- Turns a robot's forearm about its own axis and leads two cables into it.
- Datum: the reducer's output face at 0, positive toward the forearm.
- Reducer output: 38 in diameter and 3 proud of the reducer's case, six M5 threads on a 27 circle.
- Ball bearing 60 × 85 × 13, from 93 to 106. The lip of a 70 mm shaft seal runs between 109 and 117.
- Forearm: a 70 mm bore, 5 deep, whose floor is at 124. Six M5 screws on a 47 circle and a 4 mm dowel at radius 26 come from its side.
- Two 5.5 mm cables are coiled round the shaft and close to an inside diameter of 61.5. They must get inside before the bearing, with plugs of 11 × 10 × 16 fitted. A split rubber grommet in the opening then grips both.
- Peak torque 43 N m; the weight of the loaded forearm bends it with about 62 N m at the bearing. ±170°.
- 800 a year.

The cables decide this shaft more than the load. It is a tube of 46 outside and 37 inside, so the closing coil keeps 7.7 all round. Its section modulus is about 5,560 mm³, so 62 N m gives only 11 MPa, and I estimate less than 20 MPa at the cable window. I turn it from 42CrMo4 bar, and grind the bearing seat and the seal land.

At the reducer, a recess 2 deep centres the tube on the 38 flange. An 8 mm web takes six M5 screws, whose heads fit inside the bore.

The cable window is 22 long and 14 wide, centred 78 from the reducer's face. End first, a plug passes beside a cable: 11 + 5.5 is less than 22. The window ends ahead of the bearing seat.

Past the 60 seat, the shaft steps up to 70. That one diameter locates the bearing's inner ring, carries the seal's lip and centres the forearm. Its end face has the six M5 threads and the dowel hole. The seal is pushed on over this end, so the end tapers by 4 in diameter over a length of 3.5, about 30° to the axis. Handbooks ask for 4 at this size; a 0.5 chamfer gives only 1, and its edge may cut the lip. I polish the edge where the taper meets the seal land. Of the forearm's 5 mm bore, the taper leaves 1.5 to centre on, or 1 past a 0.5 chamfer at the bore's mouth. That is enough, because the end face squares the forearm, and the screws and the dowel hold it.

The part in build123d (millimetres):

```python
"""Shaft of the forearm's roll axis, J4. Z points toward the forearm, and the reducer's output face is at z = 101."""

import math
from dataclasses import dataclass
from build123d import *

CUT = Mode.SUBTRACT
WAYS = {"+X": (1, 0, 0), "-X": (-1, 0, 0), "+Y": (0, 1, 0), "-Y": (0, -1, 0), "+Z": (0, 0, 1), "-Z": (0, 0, -1)}


@dataclass(frozen=True)
class Cut:
    """A machined feature in a face that looks along `way` and lies at `level`; spots are in the two other coordinates."""
    name: str
    kind: str  # face, pad, rebate, slot, groove, back (faced from behind), seat, hole, ream or tap
    way: str
    level: float
    spots: list
    d: float  # of a pad: twice its corner radius; of a rebate: the width of the oval that it leaves
    depth: float  # of a face or pad: the stock above it
    cored: float = 0  # the bore that is there already
    size: tuple = ()  # of a pad; of a rebate or slot: its straight length
    sink: tuple = ()  # counterbore: diameter, depth
    place: Location = None  # of a slanted face, in which way, level and spots then count


@dataclass(frozen=True)
class Turned:
    """A round piece along Z from `start`: steps (diameter, end) outside and inside, and the chamfer of its edges."""
    start: float
    outside: list
    inside: list = ()
    edge: float = 0.4


def polar(r, angle, centre=(0, 0)):
    return centre[0] + r * math.cos(math.radians(angle)), centre[1] + r * math.sin(math.radians(angle))


def ring(circle, count, first=0, centre=(0, 0)):
    return [polar(circle / 2, first + 360 * k / count, centre) for k in range(count)]


def both(v):
    return -v, v


def dowel_holes(way, level, spots, d, deep):
    return Cut("dowel holes", "ream", way, level, spots, d, deep + 0.5)


PITCH = {3: 0.5, 4: 0.7, 5: 0.8, 6: 1, 8: 1.25, 10: 1.5, 12: 1.75, 14: 2}
CLEAR = {3: 3.4, 4: 4.5, 5: 5.5, 6: 6.6, 8: 9, 10: 11, 12: 13.5, 14: 14.5}
LEAD_IN = 0.5
SLIP = 0.03
K5 = 0.005
SMALL_DOWEL = (4, 5)
NOSE_END = 219
J4_OUTPUT = 101
J4_BEARING = 194
J4_UNIT = (79, 63, 38)  # flange, pilot and output diameters
J4_OUTPUT_CIRCLE = 27
ROOT_CIRCLE = 47
ROOT_FACE = NOSE_END + 6
SPIGOT_D = 70
SEAL_LEAD = (2, 3.5)  # the taper that opens the lip of the shaft seal: depth on the radius, length
J4_SHAFT = Turned(J4_OUTPUT - 2, [(46, J4_BEARING - 2), (60 + K5, J4_BEARING + 13), (SPIGOT_D - SLIP, ROOT_FACE)], [(J4_UNIT[2], J4_OUTPUT), (0, J4_OUTPUT + 8), (37, ROOT_FACE)], 0.5)
J4_WINDOW, J4_WINDOW_SIZE, ROOT_DOWEL = (-4, 179), (8, 14), [(0, 26)]
J4_SHAFT_CUTS = [
    Cut("output screw holes", "hole", "-Z", J4_OUTPUT, ring(J4_OUTPUT_CIRCLE, 6), CLEAR[5], 8),
    Cut("forearm threads", "tap", "+Z", ROOT_FACE, ring(ROOT_CIRCLE, 6), 5, 12),
    dowel_holes("+Z", ROOT_FACE, ROOT_DOWEL, *SMALL_DOWEL),
    Cut("cable window", "slot", "-Y", -23, [J4_WINDOW], J4_WINDOW_SIZE[1], 11, size=J4_WINDOW_SIZE[:1])]


def point(way, level, spot):
    """The point at `level` along the axis of `way`, with `spot` as its two other coordinates."""
    k = "XYZ".index(way[-1])
    return Vector(*spot[:k], level, *spot[k:])


def on(way, level, spot=(0, 0)):
    """A place on a face: z along `way`."""
    return Plane(point(way, level, spot), x_dir=(0, 1, 0) if way[-1] == "X" else (1, 0, 0), z_dir=WAYS[way]).location


def across(axis, level):
    """The sketch plane square to an axis, with the two other coordinates as its own."""
    return {"X": Plane.YZ.offset(level), "Y": Plane.XZ.offset(-level), "Z": Plane.XY.offset(level)}[axis]


def outline(corners):
    """A sketch through corners (u, v) or (u, v, radius)."""
    with BuildSketch() as sketch:
        with BuildLine():
            Polyline(*[c[:2] for c in corners], close=True)
        make_face()
        for u, v, radius in (c for c in corners if len(c) == 3):
            fillet(sketch.vertices().sort_by_distance((u, v, 0))[0], radius)
    return sketch.sketch


def oblong(u0, u1, v0, v1, radius=0):
    return outline([(*c, radius) if radius else c for c in ((u0, v0), (u1, v0), (u1, v1), (u0, v1))])


def panel(centre, size, radius):
    return oblong(*[middle + half for middle, side in zip(centre, size) for half in both(side / 2)], radius)


def oval(centre, pitch, wide, slant=0):
    with BuildSketch() as sketch:
        with Locations(centre):
            SlotCenterToCenter(pitch, wide, rotation=slant) if pitch else Circle(wide / 2)
    return sketch.sketch


def prism(sketch, axis, start, end, mode=Mode.ADD, taper=0, edge=0):
    """Extrudes a sketch along an axis, with draft, and with a radius round its far end."""
    way = point(axis, math.copysign(1, end - start), (0, 0))
    with BuildPart(mode=Mode.PRIVATE) as feature:
        extrude(across(axis, start) * sketch, abs(end - start), dir=way)
        if taper:
            draft([f for f in feature.faces() if abs(f.normal_at().dot(way)) < 0.5], Plane(point(axis, start, (0, 0)), z_dir=way), taper)
        if edge:
            fillet(feature.faces().sort_by(Axis((0, 0, 0), way))[-1].edges(), edge)
    add(feature.part, mode=mode)


def spun(corners):
    """The solid of revolution of corners (radius, z) about Z."""
    with BuildPart(mode=Mode.PRIVATE) as feature:
        revolve(Plane.XZ * outline(corners), Axis.Z)
    return feature.part


def revolved(corners, axis="Z", centre=(0, 0), mode=Mode.ADD):
    add(on("+" + axis, 0, centre) * spun(corners), mode=mode)


def drilling(cut):
    """Diameter and full depth of the drill that opens a hole."""
    if cut.kind == "tap":
        return cut.d - PITCH[cut.d], cut.depth + 2 * PITCH[cut.d]
    return (round(cut.d - 0.2, 1), cut.depth + 1) if cut.kind == "ream" else (cut.d, cut.depth + 0.5)


def section_of(cut):
    """Half the section of what a round cut takes away, with its face on z = 0."""
    r = cut.d / 2
    if cut.kind == "face":
        return [(cut.cored / 2, 0), (r, 0), (r, cut.depth), (cut.cored / 2, cut.depth)]
    if cut.kind in ("groove", "back"):
        return [(cut.cored / 2, 0), (r, 0), (r, -cut.depth), (cut.cored / 2, -cut.depth)]
    if cut.kind == "seat":
        return [(0, 0), (0, -cut.depth), (r, -cut.depth), (r, -LEAD_IN), (r + LEAD_IN, 0)]
    drill, deep = drilling(cut)
    wide, step = cut.sink or (cut.d, cut.depth)
    mouth = [(drill / 2, -step), (wide / 2, -step), (wide / 2, 0)] if wide > drill else [(r, 0)]
    return [(0, 0), (0, -deep - drill / 2 * math.tan(math.radians(20))), (drill / 2, -deep), *mouth]


def machine(cuts):
    """Takes faces, seats and holes off the piece that is being built."""
    for cut in cuts:
        if cut.kind == "pad":
            with BuildPart(mode=Mode.PRIVATE) as stock:
                for spot in cut.spots:
                    prism(panel(spot, cut.size, cut.d / 2), cut.way[-1], cut.level, cut.level + sum(WAYS[cut.way]) * cut.depth)
            add((cut.place or Location()) * stock.part, mode=CUT)
        elif cut.kind == "slot":
            prism(oval(*cut.spots, *cut.size, cut.d, 90), cut.way[-1], cut.level + sum(WAYS[cut.way]), cut.level - sum(WAYS[cut.way]) * cut.depth, CUT)
        elif cut.kind == "rebate":
            inner, outer = [oval(*cut.spots, *cut.size, cut.d + more) for more in (0, 20)]
            prism(outer - inner, cut.way[-1], cut.level, cut.level - sum(WAYS[cut.way]) * cut.depth, CUT)
        else:
            tool = spun(section_of(cut))
            add([(cut.place or Location()) * on(cut.way, cut.level, spot) * tool for spot in cut.spots], mode=CUT)


def contour(piece, inside=False):
    """The corners (radius, z) along the outside or the bore of a turned piece, with a chamfer on each edge."""
    steps, sign, c = (piece.inside, -1, piece.edge) if inside else (piece.outside, 1, piece.edge)
    corners, z = [], piece.start
    for k, (d, end) in enumerate(steps):
        r = d / 2
        first, last = [r > 0 and (not 0 <= n < len(steps) or sign * (d - steps[n][0]) > 0) for n in (k - 1, k + 1)]
        corners += [(r - sign * c, z), (r, z + c)] if first else [(r, z)]
        corners += [(r, end - c), (r - sign * c, end)] if last else [(r, end)]
        z = end
    return corners or [(0, piece.start), (0, piece.outside[-1][1])]


def turn(piece):
    revolved(contour(piece) + contour(piece, inside=True)[::-1])


def taper_end(d, end, deep, long):
    """Tapers the upper end of a turned piece; the cutter runs out past both ends of the taper."""
    r = d / 2
    revolved([(r + deep / 2, end - 1.5 * long), (r + deep / 2, end + long / 2), (r - 1.5 * deep, end + long / 2)], mode=CUT)


shape = J4_SHAFT
cuts = J4_SHAFT_CUTS

with BuildPart() as piece:
    turn(shape)
    taper_end(*shape.outside[-1], *SEAL_LEAD)
    machine(cuts)

result = piece.part
```
